A press welder earths its tray through an oval loop of thin springy strip, hung under a small aluminium foot. This part lies inside the loop and clamps the strip up against the foot.

- Datum: the strip's inner face, midway between its two 4.5 mm holes, which are 40 mm either side.
- Strip: copper-plated bronze, 0.3 mm thick and 122 mm wide. Front to back it is flat for only 14 mm, then curves down at about 29 mm radius and must flex freely. Its loose end comes back to 10 mm behind the datum.
- Foot: 115 mm wide.
- Two M4 x 10 screws come down through foot and strip, and reach 6.7 mm below the datum.
- The joint carries 27 MHz current and is flexed 250 times an hour.
- The loop is a wearing part, changed with a screwdriver alone.
- Indoor use; 200 a year.

With a screwdriver as the only tool, nothing inside the loop may need holding. So the bar is its own nut: a flat strip of brass with two M4 threads, 80 mm apart.

It is 115 mm long, like the foot, and presses the strip over nearly its whole width; two washers would leave the thin strip loose between the screws. At 12 mm wide it keeps within the 14 mm flat, so the curves flex freely, and it stays 4 mm clear of the loose end.

The 6 mm thickness gives more than eight turns of thread, and the screws come through by 0.7 mm.

Brass doesn't rust against the copper plating, and at 27 MHz it loses far less in stray current than steel would. The bar is laser cut and tapped, then tumbled, as a burr would cut into a 0.3 mm strip that is flexed all day.

The part in CadQuery (millimetres):

```python
"""Loop bar. Its underside is z = 0; the brief's datum is the middle of its top face, at z = 6."""

import cadquery as cq

SLIDE_W = 115
LOOP_SCREW_X = 40
CLAMP_T = 6

length = SLIDE_W
width = 12
d = 4

result = (
    cq.Workplane("XY")
    .box(length, width, CLAMP_T, centered=(True, True, False))
    .edges("|Z")
    .fillet(3)
    .faces(">Z")
    .workplane(origin=(0, 0, CLAMP_T))
    .pushPoints([(-LOOP_SCREW_X, 0), (LOOP_SCREW_X, 0)])
    .hole(d)
)
```
